A drone's folding rotor blade is moulded in glass-filled nylon and swings on a 10 mm screw. Design the insert at its pivot that passes the blade's pull to the bushes.
- Datum: the pivot axis and the insert's mid-height.
- Two bought flanged bushes, 12 mm outside diameter, are pressed in from the two ends and reach 6 mm in. The undersides of their 18 mm flanges sit 14 mm apart.
- The nylon round it is 13.6 mm thick and 48.6 mm wide across the blade. Leave at least 12 mm of nylon on each side.
- Pull: 5.2 kN across the axis at top speed.
- The blade must not creep along the insert, even if nothing bonds them.
- It goes into the hot mould and sees rain and spray later.
- Quantity: 16,000 a year.

The insert is round and small, so I turn it from 6061-T6 bar and anodise it.

It is 14 mm long, 0.4 mm more than the nylon's thickness, so the bush flanges bear on metal and don't pinch the blade. The bore is 12 H7 (12.000 to 12.018 mm), measured after anodising, with a 0.5 mm chamfer at each end to start the bushes. Such bushes are made slightly oversize and hold in that. A tighter bore of 11.97 mm would spoil the fit: their walls are 1 mm thick, so pressed in they would close to 11.97 - 2 x 1 = 9.97 mm and bind on the 10 mm screw. The bushes end 2 mm apart inside.

An outside diameter of 22 mm leaves a 5 mm wall round the bushes and 13.3 mm of nylon on each side. Over that diameter the pull presses on the nylon with 5,200 / (22 x 13.6) = 17 MPa.

The last 4 mm at either end taper by 0.4 mm in radius. The nylon closes over both tapers, which keys the blade along the axis without relying on a bond.

The part in FreeCAD (millimetres):

```python
"""Blade eye."""

import FreeCAD as App
import Part
from FreeCAD import Vector

BUSH_WALL = 1
EYE_D = 22
EYE_LONG = 14
EYE_TAPER = (0.4, 4)
BLADE_SCREW = (10, 25, 8, 8, 16, 4)  # shoulder screw: shoulder and its length, thread and its length, head and its height; the shoulder is fitted in clamp and strap, and bears a blade's 5.2 kN in double shear
EYE_BORE = BLADE_SCREW[0] + 2 * BUSH_WALL  # H7, measured after anodising; the bushes are made oversize for it


def turn(profile):
    """Revolves a profile of (radius, height) about the z axis."""
    points = [Vector(r, 0, z) for r, z in profile]
    face = Part.Face(Part.makePolygon([*points, points[0]]))
    return face.revolve(Vector(0, 0, 0), Vector(0, 0, 1), 360)


def eye_profile(half=EYE_LONG / 2):
    """The outside of the blade's eye, from below."""
    r, waist = EYE_D / 2, EYE_LONG / 2 - EYE_TAPER[1]
    end = r - (half - waist) * EYE_TAPER[0] / EYE_TAPER[1]
    return [(end, -half), (r, -waist), (r, waist), (end, half)]


half, bore = EYE_LONG / 2, EYE_BORE / 2
eye = turn([(bore, 0.5 - half), (bore + 0.5, -half), *eye_profile(), (bore + 0.5, half), (bore, half - 0.5)])

result = eye
Part.show(result)
```
